Please design the cover over a drone's electronics. Datum: the hub axis, with z = 0 at the centre plane of eight radial arms. The arms are 10 mm square and spaced 45° apart.

It must go round two hub plates of 182 mm diameter, from z = -6.5 to 6.5, and over these parts:
- a board of 152 mm diameter at z = 18
- plugs up to z = 33 at radius 59
- a stack of boards 53 mm square, whose studs end at z = 67

A satellite antenna lies on top of the stack and looks up through the cover. The boards warm the air inside, and a barometer there must follow the outside pressure.

Two blocks between the arms, at -67.5° and 112.5° from the nose, take 2.2 mm tapping screws. Their faces are at radius 93.6 at z = 0 and lean inwards by 3° going up. Propellers sweep to within 200 mm of the axis. The drone flies in dry weather only. 200 a year.

The antenna rules out metal, and 200 a year doesn't pay for an injection mould. So the cover is vacuum-formed from PETG over one raised tool, with a 1 mm wall, and painted.

The skirt leans 3°, which releases it from the tool and lays it flat on the two blocks. Its rim reaches z = -7, just below the lower plate, and it clears the plates' edges by more than 2 mm. Above the skirt the wall slopes in to an octagon 98 mm across flats at z = 67, level with the ends of the studs, and closes in a small square top at z = 81.

After forming, eight notches 11 mm wide are cut up from the rim. They leave 0.5 mm beside and above each arm, so the cover drops straight on. Two 2.4 mm holes take the screws. A 20 mm vent in the top lets warm air out and keeps the pressure inside equal to that outside; it also lets rain in, which dry-weather use allows.

The model, in FreeCAD:

```python
"""Dome."""

import math
import FreeCAD as App
import Part
from FreeCAD import Vector

ARMS = range(8)
ARM_PITCH = 45
HOLDER_ANGLES = (-67.5, 112.5)
DOME_WALL = 1
DOME_RIM_R, DOME_RIM_Z, DOME_SKIRT_Z, DOME_DRAFT = 95, -7, 7, 3
DOME_STEP = 1.5
DOME_SHOULDER, DOME_SHOULDER_Z = 49, 67
DOME_TOP, DOME_TOP_DIAGONAL, DOME_TOP_Z = 22, 28, 81  # square top
DOME_CORNER = 4
DOME_VENT = 20
DOME_NOTCH, DOME_HOLE = 11, 2.4
DOME_SCREW_R = DOME_RIM_R + DOME_RIM_Z * math.tan(math.radians(DOME_DRAFT))


def polar(r, angle):
    return r * math.cos(math.radians(angle)), r * math.sin(math.radians(angle))


def swung(x, y, angle):
    c, s = polar(1, angle)
    return x * c - y * s, x * s + y * c


def dome_screw_plane(depth=0):
    """Tangent to the dome's skirt at the screw, depth under its outside."""
    out, up = polar(1, DOME_DRAFT)
    normal = Vector(out, 0, up)
    return App.Placement(Vector(DOME_SCREW_R, 0, 0) - normal * depth, App.Rotation(Vector(0, 0, 1), normal))


def dome_ring(z, radius):
    """A circle in sixteen arcs, which pair with the sides and corners of the octagon above."""
    marks = [ARM_PITCH * (k + share) for k in ARMS for share in (-0.48, 0.48)]
    edges = []
    for a, b in zip(marks, marks[1:] + [marks[0] + 360]):
        edges.append(Part.Arc(*[Vector(*polar(radius, t), z) for t in (a, (a + b) / 2, b)]).toShape())
    return Part.Wire(edges)


def dome_octagon(z, straight, diagonal, corner):
    """An octagon with round corners; its sides lie `straight` and `diagonal` from the axis in turn."""
    half = (diagonal - corner) * math.sqrt(2) - (straight - corner)
    centres = [swung(straight - corner, way * half, 90 * n) for n in range(4) for way in (-1, 1)]
    edges = []
    for k in ARMS:
        start, end = (Vector(*centres[n % 8], z) for n in (k, k + 1))
        out = [Vector(*polar(corner, ARM_PITCH * (k + share)), 0) for share in (0, 0.5, 1)]
        edges += [Part.LineSegment(start + out[0], end + out[0]).toShape(), Part.Arc(*[end + way for way in out]).toShape()]
    return Part.Wire(edges)


def dome_body(inset, below=0):
    """The dome's outside, or with inset its inside, carried on `below` the rim."""
    skirt = [(z, DOME_SCREW_R - z * math.tan(math.radians(DOME_DRAFT)) - inset) for z in (DOME_RIM_Z - below, DOME_SKIRT_Z - 0.4 * inset)]
    sections = [
        *[dome_ring(z, r) for z, r in skirt],
        dome_ring(DOME_SKIRT_Z + DOME_STEP - 0.7 * inset, skirt[1][1] - DOME_STEP + 0.25 * inset),
        dome_octagon(DOME_SHOULDER_Z - 0.8 * inset, DOME_SHOULDER - 0.65 * inset, DOME_SHOULDER - 0.65 * inset, DOME_CORNER - 0.65 * inset),
        dome_octagon(DOME_TOP_Z - inset, DOME_TOP - 0.25 * inset, DOME_TOP_DIAGONAL - 0.25 * inset, DOME_CORNER - 0.25 * inset),
    ]
    return Part.makeLoft(sections, True, True)


outside, inside = dome_body(0), dome_body(DOME_WALL, below=1)
dome = outside.cut(inside)

notch = Part.makeBox(DOME_NOTCH, DOME_NOTCH, 2 * DOME_NOTCH,
                     Vector(DOME_RIM_R - DOME_NOTCH / 2, -DOME_NOTCH / 2, -1.5 * DOME_NOTCH))
for k in ARMS:
    dome = dome.cut(notch.rotated(Vector(0, 0, 0), Vector(0, 0, 1), ARM_PITCH * k))

hole = Part.makeCylinder(DOME_HOLE / 2, 6 * DOME_WALL)
hole.Placement = dome_screw_plane(3 * DOME_WALL)
for angle in HOLDER_ANGLES:
    dome = dome.cut(hole.rotated(Vector(0, 0, 0), Vector(0, 0, 1), angle))

dome = dome.cut(Part.makeCylinder(DOME_VENT / 2, 6 * DOME_WALL, Vector(0, 0, DOME_TOP_Z - 3 * DOME_WALL)))

result = dome
Part.show(result)
```
